This is the load deck of a folding trolley. The datum is its hinge axis, two 5 mm rivets through 16 mm round uprights, 312 mm between centres.

- It takes a crate with a 300 by 200 mm base and carries 353 N. Tilted back, the hinges alone hold it, with 28 N m each, and the uprights are its stop.
- A bent stand of 16 mm tube is fixed beneath. Its legs are in line with the uprights, centred 46 mm below the axis, and run forward to a bend 270 mm ahead. 5 mm rivets hold it 78 mm ahead, and a 4 by 30 mm thread-forming screw comes up through each leg 195 mm ahead.
- An 8 mm snap button stands 4 mm out of each upright's inner face, 44 mm below the axis. The buttons must lock the deck open by themselves, against 610 N each, and release by fingertip.
- Wheel clusters turn on both sides, 182 mm from the middle.

It folds up against the uprights. Outdoor use, 50,000 a year.

Deck, hinges, stops, locks and seats for the stand can all be one moulding, and 50,000 a year pays for the tool. I use PP-GF30. The deck is 354 by 228 mm, which leaves 5 mm to the clusters. It is 3 mm thick on ribs up to 19 mm deep, with thirty 26 mm openings that the two mould halves form by themselves.

A fork straddles each upright with cheeks 4.8 mm thick at the rivet. Below it a keel reaches down to bear on the tube about 50 mm under the axis, which turns 28 N m into some 560 N.

Each inner cheek has a 25° ramp that pushes the button in as the deck comes down. The button then springs into an 11 mm hole and bears on its rear edge. Hole and hollow are sized for a fingertip. The cheek beside the hole has little strength to spare, so it needs trying on first samples.

The stand lies in two channels, on saddles.

The part in CadQuery (millimetres):

```python
"""Platform. The origin is level with the deck's top, 19 mm below the hinge axis and midway between the uprights; y points back."""

from math import cos, radians, sin, tan
import cadquery as cq

WALL, RIB, ROOT_R = 2.5, 1.6, 0.6
DRAFT = 0.6
SLOPE = tan(radians(DRAFT))
PLAY = 0.2  # in rivet holes and plain bearings
SEAT_PLAY = 0.3  # in and round the tubes, before they are coated
TUBE_D = 16
TUBE_R = TUBE_D / 2
RIVET_D = 5
RIVET_HOLE = RIVET_D + PLAY
BUTTON_D = 8
UPRIGHT_X = 156
DECK_W, DECK_REAR, DECK_FRONT, DECK_R, DECK_EDGE = 354, -26, -254, 22, 4.5
DECK_T = 3
COLUMNS, ROWS, PITCH_X, PITCH_Y, GRID_Y = 6, 5, 48.5, 31.5, -136
OPENING, OPENING_R = 26, 3
DECK_RIB, RIB_DEPTH, TIE_DEPTH = 2, 22, 13
FORK_Z, FORK_RAKE, FORK_FRONT = 19, 25, -20
FORK_W, FORK_R, FORK_BLEND = 26, 10, 24  # full, as the forks alone carry the tilted load
THROAT_Y, GAP_Z, CHEEK_ROOT, TROUGH_Y, TROUGH_R = -7, 0.2, 2, -10.5, 1.5
TAPER_Y = -12, -5  # the cheeks thicken here, toward the rivet
KEEL_END, KEEL_Z, KEEL_T, KEEL_SLANT = -64, -33, 3, 15  # keel and inner cheek reach below the outer cheek
BUTTON_Z, LOCK_HOLE = -25, 11  # a button in each upright locks the open platform, in a hole that takes a fingertip
LOCK_Y = (BUTTON_D - LOCK_HOLE) / 2 + PLAY  # the button bears on the hole's rear edge
THUMB_R, THUMB_DEPTH = 30, 1.7
LUG_EDGE, RAMP = ((-TUBE_R, KEEL_Z), (0, -40), (16, -38), (17, -18), (0, -DECK_T)), 25  # the button's lead-in
CHANNEL_W, CHANNEL_END, CHANNEL_BLEND, NOTCH_Z, NOTCH_R = 24, -247, 4, -20, 7
CHANNEL_EDGE = (CHANNEL_END + 1, -18), (-224, -22), (-210, -32), (-69, -35), (-59, -22), (FORK_FRONT, -22), (FORK_R, -16)
SADDLES_Y = -95, -155, -215  # the deck bears on the stand here
SCREW_Y = -195
BOSS_D = 8.4
PILOT_D = 3.1
STAND_Z = -27
STAND_RIVET_Y = -78
RIVETS = (0, FORK_Z), (STAND_RIVET_Y, STAND_Z)


def polar(radius, angle):
    return cq.Vector(radius * cos(radians(angle)), radius * sin(radians(angle)))


def turned(*outline):
    """A solid of revolution about z, from (radius, z) corners."""
    return cq.Workplane("XZ").polyline(outline).close().revolve(360, (0, 0, 0), (0, 1, 0))


def fork_slot():
    """The room between a fork's cheeks, which touch the upright at the rivet only. Behind, it flares into the button's ramp."""
    reach = 4 * FORK_Z
    grow = reach * SLOPE  # the outlines are drawn at the wide lower end
    start = cq.Vector(-TUBE_R, TUBE_R) + polar(grow, 180 + RAMP)
    ramp = start + polar(TUBE_D, 90 + RAMP)
    foot = start - polar(TUBE_R, 90 + RAMP)
    back = THROAT_Y - grow
    plan = (
        cq.Sketch()
        .push([(0, (back + ramp.y) / 2)])
        .rect(TUBE_D + 2 * grow, ramp.y - back)
        .reset()
        .vertices("<Y")
        .fillet(CHEEK_ROOT + grow)
    )
    slot = cq.Workplane("XY", origin=(0, 0, FORK_Z - reach)).placeSketch(plan).extrude(2 * reach, taper=DRAFT)
    flare = (
        cq.Workplane("XY", origin=(0, 0, FORK_Z - reach))
        .polyline([(foot.x, foot.y), (0, foot.y), (0, ramp.y), (ramp.x, ramp.y)])
        .close()
        .extrude(2 * reach, taper=DRAFT)
    )
    return slot.union(flare)


def throat():
    """The upright's seat in a fork. It bears at the keel's foot, as far from the rivet as can be."""
    radius, height = TUBE_R + PLAY / 2, FORK_Z - KEEL_Z + ROOT_R
    seat = cq.Solid.makeCone(radius, radius + height * SLOPE, height, angleDegrees=90)
    return (
        cq.Workplane(obj=seat)
        .rotate((0, 0, 0), (0, 0, 1), -135)
        .translate((0, PLAY / 2, FORK_Z - height))
    )


def lower_fork():
    """What the keel and the inner cheek, with its lug, have below the outer cheek."""
    lean = KEEL_Z * tan(radians(KEEL_SLANT))
    inner = (
        cq.Workplane("XZ", origin=(0, FORK_W, 0))
        .polyline([
            (-2 * FORK_W, 2 * KEEL_Z),
            (KEEL_T / 2 + lean, 2 * KEEL_Z),
            (KEEL_T / 2 - lean, 0),
            (-2 * FORK_W, 0),
        ])
        .close()
        .extrude(-DECK_FRONT)
    )
    return (
        cq.Workplane("YZ", origin=(-FORK_W, 0, 0))
        .polyline([(KEEL_END, -DECK_T), (STAND_RIVET_Y, STAND_Z - TUBE_R), *LUG_EDGE])
        .close()
        .extrude(2 * FORK_W)
        .edges("|X")
        .filter(lambda e: e.Center().y > -TUBE_R / 2 and e.Center().z < KEEL_Z)
        .fillet(CHANNEL_BLEND)
        .intersect(inner)
    )


def flanks(reach):
    """Channel and fork in plan, drafted both ways from the deck's underside."""
    straight = (
        cq.Workplane("XY", origin=(0, (DECK_FRONT + reach) / 2, -DECK_T))
        .rect(CHANNEL_W, reach - DECK_FRONT)
        .extrude(reach, taper=DRAFT)
    )
    # The cheeks' taper runs on into the channel
    flank = (CHANNEL_W - FORK_W / 2, 2 * TAPER_Y[0] - TAPER_Y[1]), (FORK_W / 2, TAPER_Y[1]), (FORK_W / 2, reach)
    fork = (
        cq.Workplane("XY", origin=(0, 0, -DECK_T))
        .polyline([*flank, *[(-x, y) for x, y in reversed(flank)]])
        .close()
        .extrude(reach, taper=DRAFT)
    )
    return straight.union(fork).mirror("XY", (0, 0, -DECK_T), union=True)


def channel():
    """The platform's right side: the hinge fork, and the channel over the stand."""
    reach = 2 * FORK_Z
    thumb = turned((0, -reach), (THUMB_R + reach * SLOPE, -reach), (THUMB_R, 1), (0, THUMB_R))
    brow = cq.Vector(0, FORK_Z) + polar(FORK_R, 180 - FORK_RAKE)
    part = (
        cq.Workplane("YZ", origin=(-FORK_W, 0, 0))
        .polyline([
            (brow.x, brow.y), (FORK_FRONT, 0), (CHANNEL_END, 0), (CHANNEL_END, -DECK_T), *CHANNEL_EDGE,
            (FORK_R + reach * SLOPE, -DECK_T), (FORK_R, FORK_Z),
        ])
        .threePointArc((0, FORK_Z + FORK_R), (brow.x, brow.y))
        .close()
        .extrude(2 * FORK_W)
    )
    part = part.edges("|X").filter(lambda e: e.Center().z < -DECK_EDGE).fillet(CHANNEL_BLEND)
    part = part.edges(cq.selectors.NearestToPointSelector((0, FORK_FRONT, 0))).fillet(FORK_BLEND)
    part = part.union(lower_fork()).intersect(flanks(reach))

    # Room for the upright, folded and open
    top = TUBE_R + (GAP_Z + reach - FORK_Z) * SLOPE
    bottom = top - reach * SLOPE
    gap = (
        cq.Workplane("XZ", origin=(0, reach, GAP_Z))
        .polyline([(-bottom, 0), (bottom, 0), (top, reach), (-top, reach)])
        .close()
        .extrude(2 * reach)
        .edges("|Y and <Z")
        .fillet(CHEEK_ROOT)
    )
    part = part.cut(gap).cut(fork_slot()).cut(throat())

    # The button's hole, and a hollow for the thumb that pushes it clear
    part = part.cut(cq.Workplane("YZ", origin=(0, LOCK_Y, BUTTON_Z)).circle(LOCK_HOLE / 2).extrude(-FORK_W))
    part = part.cut(thumb.translate((THUMB_DEPTH - THUMB_R - FORK_W / 2, LOCK_Y, BUTTON_Z + LOCK_HOLE / 2)))

    # Trough for the stand, notched in front; behind it stand the keel and its cross wall
    trough_length = TROUGH_Y - CHANNEL_END - DECK_T
    trough = (
        cq.Sketch()
        .push([(0, TROUGH_Y - trough_length / 2)])
        .rect(TUBE_D + SEAT_PLAY + 2 * (reach + STAND_Z) * SLOPE, trough_length)
        .push([(0, KEEL_END / 2)])
        .rect(KEEL_T, -KEEL_END, mode="s")
        .push([(0, KEEL_END)])
        .rect(CHANNEL_W, DECK_RIB, mode="s")
        .reset()
        .vertices()
        .fillet(TROUGH_R)
    )
    part = part.cut(
        cq.Workplane("XY", origin=(0, 0, -reach)).placeSketch(trough).extrude(reach - DECK_T, taper=DRAFT)
    )
    part = part.cut(
        cq.Workplane("XZ", origin=(0, CHANNEL_END + 2 * DECK_T, NOTCH_Z)).circle(NOTCH_R).extrude(4 * DECK_T)
    )

    # Saddles and screw boss
    depth = -STAND_Z - DECK_T - TUBE_R / 2
    saddles = (
        cq.Workplane("XY", origin=(0, 0, -DECK_T))
        .pushPoints([(0, y) for y in SADDLES_Y])
        .rect(CHANNEL_W - DECK_T, DECK_RIB)
        .extrude(-depth, taper=DRAFT)
    )
    boss = cq.Workplane("XY", origin=(0, SCREW_Y, -DECK_T)).circle(BOSS_D / 2).extrude(-depth, taper=DRAFT)
    stand = (
        cq.Workplane("XZ", origin=(0, STAND_RIVET_Y, STAND_Z))
        .circle(TUBE_R)
        .extrude(STAND_RIVET_Y - SADDLES_Y[-1] + DECK_RIB)
    )
    pilot = cq.Solid.makeCone(
        PILOT_D / 2 + reach * SLOPE, PILOT_D / 2, reach, pnt=cq.Vector(0, SCREW_Y, -DECK_T - reach)
    )
    rivets = (
        cq.Workplane("YZ", origin=(-FORK_W / 2, 0, 0))
        .pushPoints(RIVETS)
        .circle(RIVET_HOLE / 2)
        .extrude(FORK_W)
    )
    return part.union(saddles).union(boss).cut(stand).cut(cq.Workplane(obj=pilot)).cut(rivets)


side = channel().translate((UPRIGHT_X, 0, 0))
length, middle = DECK_REAR - DECK_FRONT, (DECK_REAR + DECK_FRONT) / 2

# The deck, with a rim below its edge
platform = (
    cq.Workplane("XY", origin=(0, middle, -DECK_EDGE))
    .rect(DECK_W, length)
    .extrude(DECK_EDGE)
    .edges("|Z")
    .fillet(DECK_R)
    .faces(">Z")
    .edges()
    .fillet(DECK_T / 2)
)
platform = platform.cut(
    cq.Workplane("XY", origin=(0, middle, -DECK_EDGE))
    .rect(DECK_W - 2 * WALL, length - 2 * WALL)
    .extrude(DECK_EDGE - DECK_T)
    .edges("|Z")
    .fillet(DECK_R - WALL)
)

# A rib behind each row of openings, a low one in front, and ties between the columns
for row in range(ROWS + 1):
    platform = platform.union(
        cq.Workplane("XY", origin=(0, GRID_Y - (ROWS / 2 - row) * PITCH_Y, -DECK_T))
        .rect(2 * UPRIGHT_X - CHANNEL_W + DECK_T, DECK_RIB)
        .extrude(DECK_T - (RIB_DEPTH if row else TIE_DEPTH), taper=DRAFT)
    )
platform = platform.union(
    cq.Workplane("XY", origin=(0, GRID_Y, -DECK_T))
    .rarray(PITCH_X, PITCH_Y, COLUMNS - 1, 1)
    .rect(RIB, ROWS * PITCH_Y)
    .extrude(DECK_T - TIE_DEPTH, taper=DRAFT)
)
platform = platform.edges(
    cq.selectors.BoxSelector(
        (-DECK_W, 2 * DECK_FRONT, -DECK_T - ROOT_R / 2),
        (DECK_W, -DECK_FRONT, -DECK_T + ROOT_R / 2),
        boundingbox=True,
    )
).fillet(ROOT_R)

openings = (
    cq.Workplane("XY", origin=(0, GRID_Y, -DECK_EDGE))
    .rarray(PITCH_X, PITCH_Y, COLUMNS, ROWS)
    .rect(OPENING, OPENING)
    .extrude(2 * DECK_EDGE)
    .edges("|Z")
    .fillet(OPENING_R)
)
platform = platform.cut(openings).union(side).union(side.mirror("YZ"))

result = platform
```
